Where a servo motor's power socket is screwed to the housing, water must not get in round the opening. The seal goes between the two.

- Housing: a flat side with a window 12 x 11 mm, corners R2.7.
- Socket: its face lands flat on the housing. A recess in that face, 0.8 mm deep, reaches 1.9 mm outside the window's edge. A cup passes through the window, 0.1 inside its edge.
- Two M2 screws, 19.4 mm apart, pull the socket down until the faces meet. The window's middle lies 0.8 mm off the line through them, toward the motor's rear.
- Dust and water jets to IP65, housing at up to about 100 C, never opened again.
- 50,000 a year.

Since the faces meet, the recess sets the squeeze, and the gasket only needs the right section. I cut it from 1 mm nitrile sheet, which 0.8 of depth squeezes by a fifth. That is a pressure two M2 screws can give.

Rubber doesn't shrink, it moves sideways. A strip 1.5 wide has a section of 1.5 mm2. The recess, from the cup to its outer wall, has 2.0 x 0.8 = 1.6 mm2. So the strip nearly fills it without holding the faces apart; 2 mm wide would be too much.

The inner edge follows the window, and the cup centres the ring as the socket is fitted. A flat ring comes off a steel-rule die in one stroke, with no mould to pay for. At 100 C nitrile is at its limit: over thousands of hours it hardens and keeps its squeezed shape, which a heat run of some hours won't show. Nobody will ever renew this ring, so before it is made the nitrile must give way to FKM sheet, good for 200 C. It stays 1 mm thick, and the die stays the same.

The model, in FreeCAD:

```python
"""Socket gasket. The origin lies midway between the socket's two screws, and Y points to the motor's front."""

import FreeCAD as App
import Part
from FreeCAD import Vector

GASKET_T = 1
SOCKET_GASKET_W = 1.5
WINDOW = (12, 11, 2.7)
ROW_Y = -0.8


def oblong(w, l, r, y=0):
    """A rounded rectangle, as thick as the gasket."""
    box = Part.makeBox(w, l, GASKET_T, Vector(-w / 2, y - l / 2, 0))
    upright = [e for e in box.Edges if e.BoundBox.ZLength > GASKET_T / 2]
    return box.makeFillet(r, upright)


w, l, r = WINDOW
hole = oblong(w, l, r, ROW_Y)
width = SOCKET_GASKET_W

gasket = oblong(w + 2 * width, l + 2 * width, r + width, ROW_Y).cut(hole)

result = gasket
Part.show(result)
```
